This is the fastest intermediate shaft in a small servo: 5,300 rpm, greased, 0.09 N m at stall. Along its axis in mm, a 2x5x1.5 ball bearing has its front face at z 5.3, and a 2x6x2.3 one its rear face at z 11.4. They carry 21 and 53 N. Their inner rings are 2.9 and 3.1 across and must slide onto the shaft.

A separate 44-tooth wheel, 0.8 wide, brings the torque in at z 5.55 to 6.35. It goes on from the rear end. The shaft's own pinion drives a 47-tooth wheel at z 9.9 to 11.2: 9 teeth, module 0.3, 20 degrees, shifted +0.5. Hardened bores under 3 mm are beyond our shop. Plan for 5,000 pieces a year.

Nine teeth of module 0.3 leave a root diameter of 2.25 mm, too little for any bore that the shop can finish. The pinion is therefore cut into the shaft itself: turned from both ends in 16MnCr5, hobbed, case-hardened, and ground on journals and shoulders.

The teeth run the whole way between the bearings, in one pass of the hob. At the rear they are turned down to 3.1 mm, up to z 6.35. The 44-tooth wheel, with a matching hole, slides over these stubs and stops against the full teeth. Retaining compound on the stubs holds it there: loose, it could slip back 0.25 mm and rub on the bearing's outer ring. The stubs' rear end is chamfered to 2.7 mm, so it bears only on the 2.9 mm inner ring.

Both journals are 1.995 mm, a sliding fit in the 2 mm rings, and end 0.15 mm inside the bearings. With 53 N about 1.2 mm from the shoulder, the front journal bends at some 80 MPa. There is 0.075 mm of end play at each bearing.

The part in CadQuery (millimetres):

```python
"""First pinion shaft."""

from math import acos, cos, degrees, pi, radians, sin, tan
import cadquery as cq


def polar(radius, angle, centre=(0, 0)):
    return centre[0] + radius * cos(radians(angle)), centre[1] + radius * sin(radians(angle))


EDGE = 0.2
FIRST_Z0, FIRST_Z1 = 5.55, 6.35  # the wheel's face
SECOND_Z1 = 11.2
MODULE, TEETH, ADDENDUM, BACKLASH = 0.3, 9, 0.9, 0.03
PRESSURE_ANGLE, SHIFT, DEDENDUM, ROOT_ROUND = 20, 0.5, 1.25, 0.4  # the last three in modules, as the addendum is
THINNING = BACKLASH / 2
PITCH_R = MODULE * TEETH / 2
TIP_R = MODULE * (TEETH / 2 + SHIFT + ADDENDUM)
ROOT_R = MODULE * (TEETH / 2 + SHIFT - DEDENDUM)

GEAR_PLAY = 0.075  # at each end of a pinion shaft
DECK_BUSH = FIRST_Z0 - 0.25
COVER_BUSH = SECOND_Z1 + 0.2
JOURNAL_SHORT, JOURNAL_EDGE = 0.15, 0.1  # a journal ends this far before its bush or bearing does
FIRST_SEAT_D = 3.1
SEAT_TIP_CLEAR = 0.03
DECK_BEARING_BORE, DECK_BEARING_WIDTH = 2, 1.5  # 682, 50 N: 21 N from the first shaft
COVER_BEARING_BORE, COVER_BEARING_WIDTH = 2, 2.3  # 692, 99 N: 53 N from the first shaft
JOURNAL_FIT = 0.005


def half_tooth(radius):
    """Half the angle that an involute tooth spans at that radius, in degrees."""
    pressure = radians(PRESSURE_ANGLE)
    roll = acos(min(1, PITCH_R * cos(pressure) / radius))
    thickness = MODULE * (pi / 2 + 2 * SHIFT * tan(pressure)) - THINNING
    return degrees(thickness / (2 * PITCH_R) + tan(pressure) - pressure - tan(roll) + roll)


def gear_outline(workplane, tip):
    """One tooth points along X."""
    foot = ROOT_R + ROOT_ROUND * MODULE
    middle = (foot + TIP_R) / 2
    foot_a, middle_a, tip_a = (half_tooth(r) for r in (foot, middle, tip))
    pitch = 360 / TEETH
    outline = workplane.moveTo(*polar(foot, -foot_a))
    for k in range(TEETH):
        a = k * pitch
        outline = (
            outline
            .threePointArc(polar(middle, a - middle_a), polar(tip, a - tip_a))
            .lineTo(*polar(tip, a + tip_a))
            .threePointArc(polar(middle, a + middle_a), polar(foot, a + foot_a))
            .threePointArc(polar(ROOT_R, a + pitch / 2), polar(foot, a + pitch - foot_a))
        )
    return outline.close()


def section(points):
    """Half a section about Z, from (diameter, z) points."""
    return cq.Workplane("XZ").polyline([(d / 2, z) for d, z in points]).close()


def journal_profile(bore, width, shoulder, way):
    """(diameter, z) from a journal's end to its shoulder; way is -1 at the rear and 1 at the front."""
    d, reach = bore - JOURNAL_FIT, width - JOURNAL_SHORT
    end = shoulder + way * (GEAR_PLAY + reach)
    return [(d - 2 * JOURNAL_EDGE, end), (d, end - way * JOURNAL_EDGE), (d, shoulder)]


DECK_SHOULDER = DECK_BUSH + GEAR_PLAY
COVER_SHOULDER = COVER_BUSH - GEAR_PLAY

rear = journal_profile(DECK_BEARING_BORE, DECK_BEARING_WIDTH, DECK_SHOULDER, -1)
front = journal_profile(COVER_BEARING_BORE, COVER_BEARING_WIDTH, COVER_SHOULDER, 1)
body = [
    (FIRST_SEAT_D - 2 * EDGE, DECK_SHOULDER),
    (FIRST_SEAT_D, DECK_SHOULDER + EDGE),
    (FIRST_SEAT_D, FIRST_Z1),
    (2 * TIP_R, FIRST_Z1),
    (2 * TIP_R, COVER_SHOULDER),
]
profile = [*rear, *body, *front[::-1]]  # (diameter, z) along the shaft before it is hobbed, from the rear

blank = section([(0, profile[0][1]), *profile, (0, profile[-1][1])]).revolve(360, (0, 0, 0), (0, 1, 0))
around = cq.Workplane("XY", origin=(0, 0, DECK_SHOULDER)).circle(2 * TIP_R)
gaps = gear_outline(around, TIP_R + SEAT_TIP_CLEAR).extrude(COVER_SHOULDER - DECK_SHOULDER)

result = blank.cut(gaps)
```
